- This piece ties a 7 kg sliding battery to the tray it rests on, and comes off whenever the battery is exchanged.
- Both rear faces are flush. The datum is the line where the battery's underside meets the tray.
- Tray: two M4 threads, 60 mm apart, 8.5 mm below the datum.
- Battery: two M4 threads, 60 mm apart, 13.5 mm above it.
- The battery's height on the tray varies by a few tenths of a millimetre.
- Load: if the robot is tipped over, the battery pulls rearward with its weight, with three times that for jolts: 210 N.
- Indoors; handled by service staff.
- Yearly need: 150.

Four threads in one plane call for a flat plate. It is laser-cut from 4 mm steel, 80 x 32 mm, and leaves about 10 mm from each hole's centre to the ends and 5 mm to the long edges.

If the battery pulls rearward, the plate bends over the 22 mm between the two rows: 210 x 22 = 4,620 N mm. Across a row of holes, 71 mm of width remains, with a section modulus of 71 x 4² / 6 = 189 mm³. That is 24 MPa, so the plate stays straight.

The 4.5 mm holes let M4 screws take up the variation in height. The corners are rounded to 5 mm and the plate is tumbled, because people handle it at each exchange. Zinc plating keeps it from rusting.

The model, in CadQuery:

```python
"""Battery catch. The origin is in the middle of the face that lies on battery and tray, with y up; the brief's datum is at y = -2.5."""

import cadquery as cq

CLEAR = {1.6: 1.8, 2: 2.4, 2.5: 2.9, 3: 3.4, 4: 4.5, 5: 5.5, 6: 6.6, 8: 9, 10: 11}  # ISO 273 medium
STEEL_T = 4
CATCH = (80, 32)
CATCH_SCREWS = (60, 22)

catch = (
    cq.Workplane("XY")
    .rect(*CATCH)
    .extrude(STEEL_T)
    .edges("|Z")
    .fillet(5)
    .faces(">Z")
    .workplane(origin=(0, 0, STEEL_T))
    .rarray(*CATCH_SCREWS, 2, 2)  # the lower two go into the tray, the upper two into the battery
    .hole(CLEAR[4])
)

result = catch
```
